We need a wall to close the tail of a small battery cart's chassis, so that feet and loose film can't get in behind the drive axle. It hangs from the steel deck, whose underside is 270 mm above the floor and whose rear edge is straight. The wall must end flush with that edge. The inner faces of the two drive wheels are 280 mm either side of the middle, and the wheels reach 10 mm further back than the deck. The axle's casing ends 35 mm ahead of the deck's edge. Nothing is mounted on the wall, and it sees only knocks. The cart runs on smooth indoor floors. We build 300 a year.

A flat plate is enough, because nothing bolts to it. I cut it by laser from 3 mm S235 and weld its top edge under the deck, then coat it with the chassis. That weldable steel suits the deck.

It is 530 mm wide, which leaves 15 mm to each wheel. It is 230 mm high, so its lower edge hangs 40 mm above the floor: low enough to keep a shoe out, high enough for joints and scraps on the floor. The 3 mm thickness leaves 32 mm to the axle's casing. Standing on edge under the deck, the plate also stiffens the deck's free tail across its width. It has no bends and no holes.

The model, in build123d:

```python
"""Rear wall, drawn lying flat: x is the height above its lower edge, which hangs 40 mm above the floor; y runs across the cart from its middle; z points to the rear, and the upper face ends flush with the deck's edge."""

from build123d import *

T3 = 3.04
T5 = 4.76


def both(half, centre=0):
    return centre - half, centre + half


DECK_Z = 275
UNDER_Z = DECK_Z - T5
REAR_WALL_HALF, REAR_WALL_Z = 265, 40


def panel(xs, ys, radius=0, mode=Mode.ADD):
    """A rectangle in the sketch at hand, between these x and y."""
    with Locations((sum(xs) / 2, sum(ys) / 2)):
        size = abs(xs[1] - xs[0]), abs(ys[1] - ys[0])
        RectangleRounded(*size, radius, mode=mode) if radius else Rectangle(*size, mode=mode)


length = UNDER_Z - REAR_WALL_Z
width = 2 * REAR_WALL_HALF
t = T3
radius = 0

with BuildPart() as flat:
    with BuildSketch():
        panel((0, length), both(width / 2), radius)
    extrude(amount=t)

result = flat.part
```
